The shaft carries a small gearmotor's torque out to the user's horn. It works at 34.3 mN m, and up to 84 when the slip clutch on it lets go. Datum: shaft axis, z = 0 at the top of the lower bearing.

- Lower bearing: 1.44 mm bore, 0.9 deep below z = 0; its top takes the thrust.
- Upper bearing: 5.05 mm bore, z = 5.8 to 8.4.
- Horn: 5 mm shaft, flats 3 mm apart over the last 6 mm, tip at z = 16.9.
- Clutch gear: 3.6 mm bore, opening in a 35 degree half-angle cone to 5 mm at z = 5.5.
- Clutch spring: 0.3 mm thick, underside at z = 2.2, bore 2.9 mm with four round notches of 0.6 mm. It pulls with about 145 N and must turn with the shaft.
- A gear passes within 1.19 mm of the axis from z = 0 to 1.6.

900,000 a year; greased, indoors.

Brass forms cold, stakes without cracking and does not rust at the user's end. At 900,000 a year the journal, tip and flats are cold formed from wire; one lathe pass sizes the stepped foot.

From below there is a 1.4 mm spigot, then a 1.9 mm neck, whose shoulder takes thrust and which clears the passing gear by 0.24 mm. Next comes the spring's seat: a shoulder 3.5 mm across at z = 2.5. Above it the plain 3.5 mm length opens at 35 degrees to the 5 mm journal, and the clutch gear seats there.

The spring is held by the shaft's own metal. The stem is staked into a head 3.9 mm across and 0.3 thick, and brass fills the four notches, so the spring cannot turn on the shaft. No nut or ring is needed.

The flats carry the whole torque. Taken as only a 3 mm round, 84 mN m gives 16 x 84 / (π x 27) = 16 MPa in shear.

The model, in build123d:

```python
"""Output shaft. Its z = 0 is the spigot's lower end, 0.8 mm below the brief's datum."""

from math import radians, tan
from build123d import *

PLAY = 0.05  # across, between the stem and the spring's bore
FINE_LEAD_IN = 0.15
CAN_H = 19
CAN_T = 0.6
COVER_T = 0.8
COVER_Z = CAN_H - COVER_T
PLATE_T = 0.5
BOBBIN_H = 4.3
FLOOR_PLATE_Z = CAN_T
LOWER_BOBBIN_Z = FLOOR_PLATE_Z + PLATE_T
MIDDLE_Z = LOWER_BOBBIN_Z + BOBBIN_H + PLATE_T
UPPER_BOBBIN_Z = MIDDLE_Z + PLATE_T
GEAR_PLATE_Z = UPPER_BOBBIN_Z + BOBBIN_H + PLATE_T
GEAR_PLATE_T = 0.6
COLLAR_H = 0.3
GEAR_Z = GEAR_PLATE_Z + GEAR_PLATE_T + COLLAR_H
GEAR_GAP = 0.3
THIRD_WHEEL_H = 1.6
SHAFT_D, SHAFT_OUT, FLATS_AF, FLATS_L = 5, 10, 3, 6
SHAFT_CHAMFER, DIMPLE_D = 0.3, 1.4
NECK_D, SPIGOT_D, SPIGOT_L = 1.9, 1.4, 0.8
BUSH_FLANGE_T = 0.3
BUSH_Z = COVER_Z - BUSH_FLANGE_T
TEETH_TOP = BUSH_Z - GEAR_GAP  # of the last stage
SHAFT_Z = GEAR_Z - SPIGOT_L
SHAFT_L = CAN_H + SHAFT_OUT - SHAFT_Z
CONE_ANGLE = 35
SEAT_D = 3.5
CLIP_BORE = 2.9
CLIP_T = 0.3
CLIP_KEYS, CLIP_KEY_D = 4, 0.6  # notches in its bore, which the staked brass fills
STEM_D, STEM_STOCK, HEAD_D, HEAD_T = CLIP_BORE - PLAY, 0.9, 3.9, 0.3  # the stock stands past the clip, and makes the head
CLIP_Z = GEAR_Z + THIRD_WHEEL_H + GEAR_GAP + HEAD_T
UP = (Align.CENTER, Align.CENTER, Align.MIN)


def ring(outer_d, bore, height):
    with BuildPart() as part:
        with BuildSketch():
            Circle(outer_d / 2)
            Circle(bore / 2, mode=Mode.SUBTRACT)
        extrude(amount=height)
    return part.part


CONE_SLOPE = tan(radians(CONE_ANGLE))


def clip_bore_sketch():
    with BuildSketch() as sketch:
        Circle(CLIP_BORE / 2)
        with PolarLocations(CLIP_BORE / 2, CLIP_KEYS):
            Circle(CLIP_KEY_D / 2)
    return sketch.sketch


HEAD_TO = CLIP_Z - SHAFT_Z
STEM_FROM, SEAT_FROM, CONE_TO = HEAD_TO - STEM_STOCK, HEAD_TO + CLIP_T, TEETH_TOP - SHAFT_Z
CONE_FROM = CONE_TO - (SHAFT_D - SEAT_D) / 2 / CONE_SLOPE
SHAFT_FOOT = [(SPIGOT_D / 2 - FINE_LEAD_IN, 0), (SPIGOT_D / 2, FINE_LEAD_IN), (SPIGOT_D / 2, SPIGOT_L), (NECK_D / 2, SPIGOT_L), (NECK_D / 2, STEM_FROM),
              (STEM_D / 2 - FINE_LEAD_IN, STEM_FROM), (STEM_D / 2, STEM_FROM + FINE_LEAD_IN), (STEM_D / 2, SEAT_FROM), (SEAT_D / 2, SEAT_FROM),
              (SEAT_D / 2, CONE_FROM), (SHAFT_D / 2, CONE_TO)]
SHAFT_TIP = [(SHAFT_D / 2, SHAFT_L - SHAFT_CHAMFER), (SHAFT_D / 2 - SHAFT_CHAMFER, SHAFT_L), (DIMPLE_D / 2, SHAFT_L), (0, SHAFT_L - DIMPLE_D / 2)]


def unstaked_shaft():
    with BuildPart() as part:
        with BuildSketch(Plane.XZ):
            Polygon((0, 0), *SHAFT_FOOT, *SHAFT_TIP, align=None)
        revolve(axis=Axis.Z)
        with Locations((0, 0, SHAFT_L - FLATS_L)):
            with GridLocations(0, FLATS_AF + SHAFT_D, 1, 2):
                Box(SHAFT_D, SHAFT_D, FLATS_L, align=UP, mode=Mode.SUBTRACT)
    return part.part


blank, upset, keys = unstaked_shaft(), ring(SHAFT_D, NECK_D, STEM_STOCK - HEAD_T), clip_bore_sketch()
with BuildPart() as part:
    add(blank)
    with Locations((0, 0, STEM_FROM)):  # the stem is spread into the clip's notches and over its bore
        add(upset, mode=Mode.SUBTRACT)
    with Locations((0, 0, HEAD_TO - HEAD_T)):
        Cylinder(HEAD_D / 2, HEAD_T, align=UP)
    extrude(Plane.XY.offset(HEAD_TO) * keys, amount=CLIP_T)

result = part.part
```
